A tracked vehicle runs on rollers that turn on fixed axles between two walls, and this is the axle. Measured from the roller's middle, the walls' inner faces lie 59 mm to each side and the walls are 6 mm thick. An M12 bolt comes through each wall, with a 0.5 mm shim inside it. Two 6204 bearings (20 mm bore, 14 mm wide) are centred 41.1 mm to each side, each followed outward by a separate sleeve 10.4 mm long that a seal runs on. In the worst case one roller carries half the machine, 5.4 kN, in mud and water. The axle must not turn. We need 360 a year.

The axle has to locate both inner rings and let the bolts hold everything still. I turn it from C45, 117 mm long, which fills the 118 mm between the walls together with the two shims.

A 25 mm middle leaves shoulders 34.1 mm from the centre. From shoulder to end is 24.4 mm, one bearing plus one sleeve at full width. But a 6204's inner ring may be up to 0.12 mm narrower, and then the bolts clamp the axle's ends and leave the rings loose. So ring and sleeve go on with retaining compound, the sleeve pushed up against the ring until it sets. No clamping force passes through the balls. The seats are 19.98 mm, so the rings slide on.

Each end is tapped M12, 23 mm deep, which hollows the seat. There, 2.7 kN acts 20.9 mm from the wall's middle: 56 N m on 681 mm³, or 83 MPa, which C45 carries easily. Zinc plating protects it. At 8 µm it adds 0.016 mm to a diameter, so the seats are turned to 19.96 mm and finish at 19.98 mm.

The part in FreeCAD (millimetres):

```python
"""Roller axle."""

import FreeCAD as App
import Part
from FreeCAD import Vector

SIDES = (-1, 1)
PITCH = {3: 0.5, 4: 0.7, 5: 0.8, 6: 1, 8: 1.25, 10: 1.5, 12: 1.75, 16: 2}
BEARING_SLIDE = 0.01
END_PLAY = 0.1  # a shoulder or spacer between two inner rings keeps each outer ring this far off its own shoulder
ROLLER_W = 112
SEAT_DEPTH = 22
AXLE_D = 20
SPACER_D = 25
WHEEL_GAP, AXLE_SHIM, AXLE_THREAD = 3, 0.5, 23  # the shims are chosen to fill the bent channel or welded fork
ROLLER_AXLE = ROLLER_W + 2 * (WHEEL_GAP - AXLE_SHIM)


def turned(profile):
    """The (r, z) profile revolved about z."""
    points = [Vector(r, 0, z) for r, z in profile]
    face = Part.Face(Part.makePolygon(points + points[:1]))
    return face.revolve(Vector(0, 0, 0), Vector(0, 0, 1), 360)


def blind_taps(points, way, d, depth):
    """Thread to depth, core hole two pitches further, and the drill's point."""
    core, end = (d - PITCH[d]) / 2, depth + 2 * PITCH[d]
    tool = turned([(0, 0), (d / 2, 0), (d / 2, depth), (core, depth), (core, end), (0, end + 0.6 * core)])
    turn = App.Rotation(Vector(0, 0, 1), Vector(*way))
    return [tool.transformed(App.Placement(Vector(*p), turn).toMatrix()) for p in points]


def symmetric(half):
    return half + [(r, -z) for r, z in half[::-1]]


def axle_profile(length):
    """The shoulders locate the standing rings; the bolts clamp the axle's ends, past the balls."""
    seat, shoulder = AXLE_D / 2 - BEARING_SLIDE, length / 2 + AXLE_SHIM - WHEEL_GAP - SEAT_DEPTH + END_PLAY
    return symmetric([(AXLE_D / 2 - 0.5, length / 2), (seat, length / 2 - 1), (seat, shoulder), (SPACER_D / 2, shoulder)])


length = ROLLER_AXLE

part = turned([(0, length / 2), *axle_profile(length), (0, -length / 2)])
for s in SIDES:
    part = part.cut(blind_taps([(0, 0, s * length / 2)], (0, 0, -s), 12, AXLE_THREAD))

result = part
Part.show(result)
```
